A three-jaw chuck closes when a hand key turns one of its three bevel pinions, which drive a ring gear. Design the pinion. Distances run outward along its axis from the chuck's axis, which it crosses at 90°.
- Ring gear: 33 teeth, module 2 at 33 mm, straight-sided gaps of 32° each side. Its teeth span 24.5 to 35 mm, where their tips are 6.9 mm from the pinion's axis.
- The key turns 4.125 times per turn of the ring.
- Bearing bores: 8 mm from 11 to 18 mm, and 24 mm from 35.5 to the rim at 50 mm. The pinion enters from the rim.
- A fixed 4 mm pin at 42 mm, ending 9.3 mm from the pinion's axis, holds it endwise.
- Key: 7.8 mm square, 13 mm long, 30 N m. Its ejector spring, 13.6 mm inside and 16 outside, pushes on the pinion.
- Grease, coolant, chips.
- 3,000 a year.

At a mean pitch radius of 7 mm, the key's torque puts 30 / 0.007 = 4.3 kN on the teeth. The pinion is therefore 42CrMo4, turned, its teeth milled by indexing, then hardened and ground on its bearings.

The ratio asks for 33 / 4.125 = 8 teeth. At 20° so few would be undercut. Flanks of 31° avoid this (limit 2 / sin² 31° = 7.5 teeth) and suit the ring's gaps.

Behind the teeth, a 12 mm neck clears the ring's tips and lets the cutter run out. Where it meets the collar, the socket's drilled hole leaves only a ring, 12 mm outside and 8.2 mm inside. The torque shears this at 113 MPa (16TD / π(D⁴ − d⁴)), which the hardened steel bears easily.

A 7.96 mm pilot and a 23.96 mm collar support the teeth from both sides. The collar is the largest diameter, so everything passes through its bore. Its 4.2 mm groove takes the pin and leaves 3.3 mm of wall at the socket's corners.

The socket is 8 mm square and 10 mm deep. An 8.2 mm drilled hole leaves only its corners to cut. The 12.5 mm mouth guides the key in and leaves a flat face for the spring.

CAD program (CadQuery, mm):

```python
"""Pinion. Runs on its collar and its pilot; a keeper stands in the collar's groove."""

from math import acos, asin, atan, cos, hypot, pi, radians, sin, tan
import cadquery as cq

PLAY = 0.04
EDGE = 0.5  # broken edges
MOUNT_R = 42
PINION_D = 24
PINION_END = 48.5
SQUARE = 8
SOCKET_MOUTH = 12.5
SOCKET_DEPTH, SOCKET_PILOT, PILOT_D, PILOT_AT, NECK_D, COLLAR_AT = 10, 8.2, 8, 12.5, 12, 37.5
GROOVE_D = 18
GROOVE_W = 4.2
BEVEL_M, PINION_TEETH, SCROLL_TEETH, BEVEL_FLANK, BEVEL_SHIFT, BEVEL_TIP, BEVEL_BACKLASH = 2, 8, 33, 31, 0.1, 0.85, 0.15
BEVEL_CONE = BEVEL_M * hypot(PINION_TEETH, SCROLL_TEETH) / 2
BEVEL_IN = 24.5
BEVEL_ROOT = 1.05
PINION_FLANK_END = -0.55
BEVEL_ENDS = (BEVEL_IN - 1, BEVEL_CONE + 1.5)  # where the cutter enters and leaves, from the apex


def rod(d, z0, z1, edge0=EDGE, edge1=EDGE):
    """The outline of one chamfered diameter, from z0 to z1."""
    points = [(d / 2 - edge0, z0), (d / 2, z0 + edge0), (d / 2, z1 - edge1), (d / 2 - edge1, z1)]
    return list(dict.fromkeys(points))


def cone_angle(teeth, mate, modules=0):
    """Half angle of the cone that lies so many modules outside a bevel gear's pitch cone."""
    return atan(teeth / mate) + atan(modules * BEVEL_M / BEVEL_CONE)


def pinion_flank(modules):
    """Height over the pitch cone and half width of a gap between spherical involutes, for each mm from the apex."""
    pitch, cone, flank = cone_angle(PINION_TEETH, SCROLL_TEETH), cone_angle(PINION_TEETH, SCROLL_TEETH, modules), radians(BEVEL_FLANK)
    base = asin(sin(pitch) * cos(flank))
    here, there = [acos(cos(c) / cos(base)) / sin(base) - acos(tan(base) / tan(c)) if c > base else 0 for c in (cone, pitch)]
    turn = (pi / 2 - 2 * BEVEL_SHIFT * tan(flank) + BEVEL_BACKLASH / 2 / BEVEL_M) / PINION_TEETH + here - there
    x, y, z = sin(cone) * cos(turn), sin(cone) * sin(turn), cos(cone)
    along = x * sin(pitch) + z * cos(pitch)
    return (x * cos(pitch) - z * sin(pitch)) / along, y / along


def gap_plane(teeth, mate, reach):
    """Square to a bevel gear's pitch line, so far from the apex."""
    pitch = cone_angle(teeth, mate)
    return cq.Plane(
        origin=(reach * sin(pitch), 0, reach * cos(pitch)),
        xDir=(cos(pitch), 0, -sin(pitch)),
        normal=(sin(pitch), 0, cos(pitch)),
    )


def pinion_profile():
    """Lengths count from the chuck's axis."""
    tip, pitch = cone_angle(PINION_TEETH, SCROLL_TEETH, BEVEL_TIP + BEVEL_SHIFT), cone_angle(PINION_TEETH, SCROLL_TEETH)
    heel = BEVEL_CONE * cos(pitch)
    d, groove = PINION_D - PLAY, (MOUNT_R - GROOVE_W / 2, MOUNT_R + GROOVE_W / 2)
    return [(0, PILOT_AT), *rod(PILOT_D - PLAY, PILOT_AT, BEVEL_IN, EDGE, 0), (BEVEL_IN * tan(tip), BEVEL_IN), (heel * tan(tip), heel),
            *rod(NECK_D, heel, COLLAR_AT, 0, 0), *rod(d, COLLAR_AT, groove[0], 0, 0), *rod(GROOVE_D, *groove, 0, 0), *rod(d, groove[1], PINION_END, 0), (0, PINION_END)]


flank = [pinion_flank(PINION_FLANK_END + k * (BEVEL_SHIFT + BEVEL_TIP + 0.1 - PINION_FLANK_END) / 8) for k in range(9)]


def gap_section(reach):
    """The outline of a gap between two teeth, so far from the apex."""
    left, right = [[(x * reach, side * y * reach) for x, y in flank] for side in (1, -1)]
    root = (BEVEL_SHIFT - BEVEL_ROOT) * BEVEL_M / BEVEL_CONE * reach
    return (
        cq.Workplane(gap_plane(PINION_TEETH, SCROLL_TEETH, reach))
        .spline(left)
        .lineTo(left[-1][0] + BEVEL_M * 1.5 * reach / BEVEL_CONE, 0)
        .lineTo(*right[-1])
        .spline(right[::-1])
        .threePointArc((root, 0), left[0])
        .close()
        .val()
    )


gap = cq.Solid.makeLoft([gap_section(reach) for reach in BEVEL_ENDS], True)

pinion = cq.Workplane("XZ").polyline(pinion_profile()).close().revolve(360, (0, 0, 0), (0, 1, 0))
for k in range(PINION_TEETH):
    pinion = pinion.cut(cq.Workplane(obj=gap.rotate((0, 0, 0), (0, 0, 1), 360 * k / PINION_TEETH)))

pinion = (
    pinion.faces(">Z").workplane(origin=(0, 0, PINION_END))
    .cskHole(SOCKET_PILOT, SOCKET_MOUTH, 90, depth=SOCKET_DEPTH + 1)
    .faces(">Z").workplane(origin=(0, 0, PINION_END))
    .rect(SQUARE, SQUARE)
    .cutBlind(-SOCKET_DEPTH)
)

result = pinion
```
